In a fog generator, a pump overfills a small chamber on purpose. One upright pipe must fix the liquid level there and return the surplus to the tank below.

Heights from the underside of the chamber's floor:
- Chamber floor: 1.5 mm stainless sheet with a 20.2 mm hole.
- Wanted level: 53 mm up, before the flow's own few millimetres.
- Tank roof: outer face 257 mm down, 4 mm thick, with a rubber seal made for a 20 mm pipe; its bore is 19 mm.
- Three other pipes go down into seals of their own in the same movement. They end 449, 271 and 265 mm down. None may reach its seal together with yours.
- Keep within 24 mm of the axis.

The liquid is water with 7.5% peroxide, with no pressure. One per machine, 100 a year.

The level is set by where the pipe ends, so the lip is simply a square saw cut 53 mm above the chamber's underside. A plain tube does the whole job: the top is the weir, the bore is the drain.

I use 20 × 2 mm tube in stainless 316, which stands peroxide and welds to the chamber floor. The 16 mm bore leaves room for air to pass with the falling liquid. The hole has 0.1 mm of play a side, which the weld closes.

The foot reaches 296 mm down, 39 mm below the tank's roof. It therefore finds its seal after the longest pipe and 25 mm before the next, and the fitter can guide it alone. The total length is 349 mm.

The seal's bore is 1 mm tighter than the pipe. A 1.2 mm chamfer brings the tip down to 17.6 mm, so it enters the rubber without catching. The pipe is passivated after welding.

The part in CadQuery (millimetres):

```python
"""Overflow pipe. z = 0 lies on its foot, and the underside of the chamber's floor at z = 296.

The heights below are taken from the ground; SHELF_TOP is that underside.
"""

import cadquery as cq

SHELF_TOP = 851
LIQUID_DEPTH = 53
PIPE_WALL, OVERFLOW_D = 2, 20
PIPE_LOW = 580
PIPE_STAGGER, PIPE_LEAD = 25, 1.2  # the pipes enter the tank's grommets one after the other, each by a chamfer

foot, top = PIPE_LOW - PIPE_STAGGER, SHELF_TOP + LIQUID_DEPTH

result = (
    cq.Workplane("XY")
    .circle(OVERFLOW_D / 2)
    .extrude(top - foot)
    .faces("<Z")
    .edges()
    .chamfer(PIPE_LEAD)
    .faces(">Z")
    .workplane()
    .hole(OVERFLOW_D - 2 * PIPE_WALL)
)
```
